We need a fixed axle for a robot arm's elbow, 200 a year. It stands in the lower link; the upper link turns on it, 150 degrees each way. Heights are from its seat.

- Link: recess 46 mm wide and 1 mm deep, with four M4 screws from below on a 36 mm circle.
- Two bearings, 17 × 26 × 5 mm, at 7 to 12 and 30.5 to 35.5 mm, preloaded by an M17 × 1 nut 5 mm thick. The turning hub starts at 7 mm.
- A belt pulley that must not turn on the post: bore 15 mm from 43 to 60 mm, with a 2 × 2 × 14 mm key. Its belt's middle is at 57.5 mm.
- Through the middle: loose wires, about 3 mm as a bundle, and a 2 mm air pipe on the axis. Both arrive along the link's floor, 45 degrees either side of the line to the shoulder. The hose has an M3 barb. The wires turn over a plastic bush, 11 mm outside with a 14 mm rim.

At worst the belt pulls an estimated 735 N.

Bearings, nut and pulley go on from above, so its diameters step down: 46 mm foot, 19.8 mm shoulder, 17 mm for bearings and nut, 15 mm for the pulley. That is a lathe part.

An 11 mm bore lets the wires twist beside the air pipe, but leaves a wall of only 2 mm at the top, and 0.8 mm under the keyway. I chose 303 stainless: it cuts freely, takes the fine thread, and bends about a third as much as aluminium would (193 against 69 GPa).

The belt bends the post most where the thread begins, above the upper bearing: 735 × (57.5 − 35.5) = 16 N m. On a root of 15.8 mm round the 11 mm bore that gives about 55 MPa.

The foot is 6 mm high, 1 mm under the turning hub. A slot 5 mm wide and 4.5 mm high lets the wires in below the bush's rim, which sits in a 14.4 mm recess. At 90 degrees to it, a flat takes the barb, and a 2.05 mm gallery leads to the pipe.

The model, in FreeCAD:

```python
"""Elbow post."""

import math

import FreeCAD as App
import Part
from FreeCAD import Vector

BEARINGS = {"686": (6, 13, 5), "708": (8, 22, 7), "3900": (10, 22, 10), "71803": (17, 26, 5), "71809": (45, 58, 7)}
LOWER_Z = 685
LOWER_FLOOR = 6
ELBOW_CIRCLE = 36
LOWER_BELT_Z, UPPER_BELT_Z = 697, 739
KEY_W = 2
KEY_L = 14
KEY_DEPTH = 1.2
POST_BORE, POST_FOOT_T, POST_SEAT, POST_TIP, POST_SHOULDER, ELBOW_POST_TOP = 11, 6, 1, 15, 19.8, 750
POST_SLOT, POST_RECESS, POST_COLLAR = (5, 4.5), (14.4, 5.5), 6
ELBOW_FOOT_D = 46
PORT_THREAD = (3, 3)
PIPE_Z = 3
PIPE_HOLE = 2.05
SLOT_ANGLES, PORT_ANGLES, PORT_FLAT = (-45, 202), (45, 165), 3.2  # where wires and air enter the feet of elbow post and wrist post
TO_X = App.Rotation(Vector(0, 1, 0), 90)
ELBOW_POST_Z = LOWER_Z + LOWER_FLOOR - POST_SEAT
PITCH = {2: 0.4, 2.5: 0.45, 3: 0.5, 4: 0.7, 5: 0.8, 8: 1.25}


def ring(circle, count):
    angles = [2 * math.pi * k / count for k in range(count)]
    return [Vector(circle / 2 * math.cos(a), circle / 2 * math.sin(a), 0) for a in angles]


ELBOW_POST_SCREWS = (4, ring(ELBOW_CIRCLE, 4))


def tap(d, length=0, through=0):
    """Tapped holes: right through a wall of `through`, or blind, with two pitches of thread and two of core hole past the tip."""
    down = Vector(0, 0, -1)
    if through:
        return Part.makeCylinder(d / 2, through, Vector(0, 0, 0), down)
    pitch = PITCH[d]
    thread = Part.makeCylinder(d / 2, length + 2 * pitch, Vector(0, 0, 0), down)
    core = Part.makeCylinder((d - pitch) / 2, length + 4 * pitch, Vector(0, 0, 0), down)
    return thread.fuse(core)


def half_section(outside, inside, start=0, edge=0.3):
    """The section of a turned piece, from steps of (diameter, up to z) that begin at z = start; its outer corners are broken by edge."""

    def stairs(steps):
        return [Vector(d / 2, 0, z) for (d, top), low in zip(steps, (start, *(z for _, z in steps))) for z in (low, top)]

    path, points = stairs(outside) + stairs(inside)[::-1], []
    for a, b, c in zip(path[-1:] + path, path, path[1:] + path[:1]):
        if (b - a).cross(c - b).y < 0 and min((b - a).Length, (c - b).Length) > 2.5 * edge:
            points += [b + (a - b).normalize() * edge, b + (c - b).normalize() * edge]
        else:
            points.append(b)
    return Part.Face(Part.makePolygon(points + points[:1]))


def joint_post(k, foot, steps, screws):
    """A hollow post. Its foot has a slot for the wires, a recess for the bush over which they turn, and a gallery from a hose barb to the air pipe."""
    origin, axis = Vector(0, 0, 0), Vector(0, 0, 1)
    section = half_section([(foot - 0.04, POST_FOOT_T), *steps], [POST_RECESS, (POST_BORE, steps[-1][1])])
    post = section.revolve(origin, axis, 360)

    slot = Part.makeBox(foot, POST_SLOT[0], POST_SLOT[1], Vector(0, -POST_SLOT[0] / 2, 0))
    post = post.cut(slot.rotated(origin, axis, SLOT_ANGLES[k]))

    port_x = foot / 2 - PORT_FLAT
    flat = Part.makeBox(foot - port_x, 2 * foot, POST_FOOT_T, Vector(port_x, -foot, 0))
    gallery = Part.makeCylinder(PIPE_HOLE / 2, foot, Vector(0, 0, PIPE_Z), Vector(1, 0, 0))
    barb = tap(*PORT_THREAD)
    barb.Placement = App.Placement(Vector(port_x, 0, PIPE_Z), TO_X)
    for tool in (flat, gallery, barb):
        post = post.cut(tool.rotated(origin, axis, PORT_ANGLES[k]))

    d, places = screws
    for place in places:
        post = post.cut(tap(d, through=POST_FOOT_T).translated(place + Vector(0, 0, POST_FOOT_T)))
    return post


def key_slot(x, z):
    """A round-ended slot along z, cut outwards from x."""
    r = KEY_W / 2
    low, high = z - KEY_L / 2 + r, z + KEY_L / 2 - r
    a, b, c, d = Vector(x, -r, low), Vector(x, -r, high), Vector(x, r, high), Vector(x, r, low)
    outline = Part.Wire([
        Part.LineSegment(a, b).toShape(),
        Part.Arc(b, Vector(x, 0, high + r), c).toShape(),
        Part.LineSegment(c, d).toShape(),
        Part.Arc(d, Vector(x, 0, low - r), a).toShape(),
    ])
    return Part.Face(outline).extrude(Vector(KEY_W, 0, 0))


steps = [(POST_SHOULDER, LOWER_BELT_Z), (BEARINGS["71803"][0], UPPER_BELT_Z - POST_COLLAR), (POST_TIP - 0.02, ELBOW_POST_TOP)]
post = joint_post(0, ELBOW_FOOT_D, [(d, z - ELBOW_POST_Z) for d, z in steps], ELBOW_POST_SCREWS)
key = key_slot(POST_TIP / 2 - KEY_DEPTH, (UPPER_BELT_Z - POST_COLLAR + ELBOW_POST_TOP) / 2 - ELBOW_POST_Z)

result = post.cut(key).removeSplitter()
Part.show(result)
```
